Between the screw of a gear puller and the end of the shaft sits a small loose piece, which this brief covers.

- It must centre in holes 5 to 10 mm across at the mouth and, turned end for end, push on plain shaft ends.
- In a centre hole it should stand still while the screw turns.
- Screw's bore, depths from its mouth: 13.8 mm diameter narrowing to 12 mm at 1.8 mm, 12 mm down to 17 mm, then a 90° seat narrowing to 9 mm at 18.5 mm, then a 9 mm well with a flat, greased floor at 23.5 mm.
- A 10 x 1.5 O-ring on the piece catches in a 13.2 mm recess, ramped at both ends and centred at 4.85 mm, either way round. Fingers must be able to pull it out.
- It stands out at least 10 mm, and passes claws set round a 15 mm shaft.
- Thrust 60 kN.
- 8,000 a year.

One end is a 90° point, which centres in the shaft and also fits the screw's seat when the piece is reversed. The other is an 8.5 mm nose, rounded to leave a 6.5 mm flat.

Point out, the nose turns on the well's floor at a friction radius of 2.2 mm. The point in a 5 mm hole has 3.5 mm, so it stays still. The price is pressure: 60 kN on 33 mm² is 1,800 MPa, and the floor will bed in slightly at the first full pull.

The piece is turned from 42CrMo4, hardened to about 55 HRC and blackened. Its 11.8 mm body has 0.2 mm of play in the bore and needs no grinding. At 36.5 mm long it stands out 13 mm.

The O-ring's groove is centred 17.85 mm from the point, which puts it at the recess both ways round. Its 9.5 mm floor lets the ring sink in to pass the 12 mm bore.

The model, in CadQuery:

```python
"""Pressure tip. z = 0 is the point's end; point out, the screw's mouth lies at z = TIP_OUT and its bore runs toward +z."""

import cadquery as cq

BORE_D = 12
BORE_L = 17
FLOOR_DEPTH = 23.5
TIP_D, TIP_OUT, POINT_FLAT = 11.8, 13, 0.6
NOSE_D, NOSE_L, PIVOT_D = 8.5, 5.5, 6.5
RING_GROOVE_D, RING_GROOVE_W = 9.5, 2  # the O-ring sinks into the groove to pass the bore, so that fingers can pull the tip out
SEAT_APEX = BORE_L + BORE_D / 2
TIP_L = TIP_OUT + FLOOR_DEPTH
TIP_SHOULDER = TIP_L - NOSE_L - (TIP_D - NOSE_D) / 2
RING_DEPTH = (SEAT_APEX - POINT_FLAT / 2 - TIP_OUT) / 2  # the same with the tip reversed

r, nose = TIP_D / 2, NOSE_D / 2
tip = (
    cq.Workplane("XZ")
    .polyline([(0, 0), (POINT_FLAT / 2, 0), (r, r - POINT_FLAT / 2), (r, TIP_SHOULDER), (nose, TIP_L - NOSE_L), (nose, TIP_L),
               (0, TIP_L)])
    .close()
    .revolve(360, (0, 0), (0, 1))
    .faces(">Z").edges().fillet(nose - PIVOT_D / 2)
)
ring_groove = (
    cq.Workplane("XY", origin=(0, 0, TIP_OUT + RING_DEPTH - RING_GROOVE_W / 2))
    .circle(TIP_D)
    .circle(RING_GROOVE_D / 2)
    .extrude(RING_GROOVE_W)
)

result = tip.cut(ring_groove)
```
